Six posts hold the 4 mm top plate and the 3 mm base plate of a sampler's drum 124 mm apart, and 1,800 posts are needed a year. Each is fixed by an M4 countersunk screw that reaches 8 mm into its upper end and an M4 button screw that reaches 7 mm into its lower end, both on its axis; it also earths one plate to the other, through seats kept free of the top plate's paint and the base plate's anodising, and takes up to about 100 N along its length when somebody leans on the unit, in a dry or occasionally damp space.

At 100 N the stress is about 1 MPa, so strength doesn't size this post; the threads and the end faces do. I turn it from 12 mm bright 6061 bar, which leaves 4 mm of metal round an M4 thread and a broad ring for each plate to sit on.

Both ends are faced to 124 mm, since the six lengths together set how parallel the two plates lie. The threads are 11 mm deep at each end, so neither screw can bottom before it clamps. Both ends are alike and can't be fitted the wrong way up. The outside keeps the bar's own surface, with 0.4 mm chamfers at the ends. I leave the metal bare, because an anodised face would insulate the plates from each other.

CAD program (FreeCAD, mm):

```python
"""Pillar."""

import math
import FreeCAD as App
import Part
from FreeCAD import Vector

UP = Vector(0, 0, 1)
DOWN = Vector(0, 0, -1)
PITCH = {2: 0.4, 3: 0.5, 4: 0.7, 5: 0.8, 6: 1, 8: 1.25, 12: 1.75}  # ISO metric coarse
LEAD_IN = 0.4
drum_h = 131
deck_t = 4
base_t = 3
pillar_d, pillar_len = 12, drum_h - deck_t - base_t


def drill_tapped(part, m, mouth, out, depth):
    """Cuts a blind tapped hole: the thread, the core below it and the drill point."""
    r, point = m / 2, math.tan(math.radians(31))
    core, deep = r - PITCH[m] / 2, depth + 3 * PITCH[m]
    into = out * -1
    part = part.cut(Part.makeCylinder(r, depth, mouth, into))
    part = part.cut(Part.makeCylinder(core, deep, mouth, into))
    return part.cut(Part.makeCone(core, 0, core * point, mouth + into * deep, into))


def post(d, length):
    """A round post with an M4 thread in each end."""
    part = Part.makeCylinder(d / 2, length)
    rims = [e for e in part.Edges if isinstance(e.Curve, Part.Circle)]
    part = part.makeChamfer(LEAD_IN, rims)
    part = drill_tapped(part, 4, Vector(0, 0, 0), DOWN, 11)
    return drill_tapped(part, 4, Vector(0, 0, length), UP, 11)


pillar = post(pillar_d, pillar_len)

result = pillar
Part.show(result)
```
